Background: in a pool-cleaning robot a gearmotor turns a plastic belt pulley that runs in its own bearings. This part passes on the torque and nothing else, because side load would wear the shaft seals. Distances are from the face of the seal housing, outward.

- Shaft: 8 mm, hard-chromed stainless, ending at 12 mm. It may be drilled or ground as needed.
- Pulley socket: 20.6 mm bore, mouth at 2 mm. Six ribs inside it leave a free circle of 15.1 mm. They are pointed at the front, full from 4 mm onward, and 24 to 25° wide.
- The axes of shaft and pulley may be up to 0.5 mm apart.
- The pulley is pushed on blind, at any angle.
- Torque 2 N m, peak 4 N m, both ways.
- Chlorinated water and grit.
- Yearly need: 4,000.

Six ribs in the socket ask for six teeth between them. The teeth have a 14 mm root and a 19.4 mm tip, which leaves at least 0.5 mm all round for the offset. Each is 28° wide, so there is about 3.5° of room on each flank.

Over its last 2 mm every tooth narrows to 8°. Against the pointed ribs it slides off to one side, and if two blunt tips meet, a slight turn of the pulley frees them.

At 4 N m the force at 8.8 mm radius is 455 N. Six flanks of 6 x 1.85 mm share it at about 7 MPa when the axes are in line. With an offset fewer flanks carry it, and they also push the shaft sideways. That side load and the wear of the plastic ribs are to be tested.

Such teeth would be slow to mill, so it is investment cast in 316, then reamed to 8 mm. A 3 mm cross hole for a spring pin passes between two teeth, where the wall is 3 mm. Each of the pin's two sections carries 4,000 / 8 = 500 N.

It is 11 mm long and stands 1 mm off the housing.

The part in CadQuery (millimetres):

```python
"""Drive dog. Pinned to the gearmotor's shaft. Its teeth and the pulley's ribs are pointed, and find each other at any angle.

z runs outward along the shaft; the face of the seal housing lies at z = 133.5.
"""

import math
import cadquery as cq

DOG_X, DOG_ROOT, DOG_TIP, DOG_TEETH, DOG_POINT = 134.5, 14, 19.4, 6, 2
DOG_TOOTH = 28
SHAFT_D, SHAFT_END, CROSS_PIN_D, CROSS_PIN_X = 8, 145.5, 3, 140


def polar(radius, angle):
    return radius * math.cos(math.radians(angle)), radius * math.sin(math.radians(angle))


def jaws(first, outer, *levels):
    """A ring of jaws with radial flanks, through levels of (z, inner radius, angle across)."""
    sections = []
    for z, inner, across in levels:
        corners = (polar(inner, -across / 2), polar(outer, -across / 2), polar(outer, across / 2), polar(inner, across / 2))
        sections.append(cq.Wire.makePolygon([cq.Vector(x, y, z) for x, y in corners], close=True))
    jaw = cq.Workplane(obj=cq.Solid.makeLoft(sections, True))
    ring = cq.Workplane("XY")
    for i in range(DOG_TEETH):
        ring = ring.add(jaw.rotate((0, 0, 0), (0, 0, 1), first + i * 360 / DOG_TEETH))
    return ring.combine()


root, tip = DOG_ROOT / 2, DOG_TIP / 2
base = cq.Workplane("XY", origin=(0, 0, DOG_X))

dog = base.circle(root).circle(SHAFT_D / 2).extrude(SHAFT_END - DOG_X)
dog = dog.union(
    jaws(180 / DOG_TEETH, tip + 1, (DOG_X, root - 1, DOG_TOOTH), (SHAFT_END - DOG_POINT, root - 1, DOG_TOOTH), (SHAFT_END, root - 1, 8))
)
dog = dog.intersect(base.circle(tip).extrude(SHAFT_END - DOG_X).faces(">Z").edges().chamfer(1))
dog = dog.faces("<Z").edges(cq.selectors.RadiusNthSelector(0)).chamfer(0.5)
dog = dog.cut(cq.Workplane("YZ", origin=(0, 0, CROSS_PIN_X)).circle(CROSS_PIN_D / 2).extrude(DOG_TIP / 2, both=True))

result = dog
```
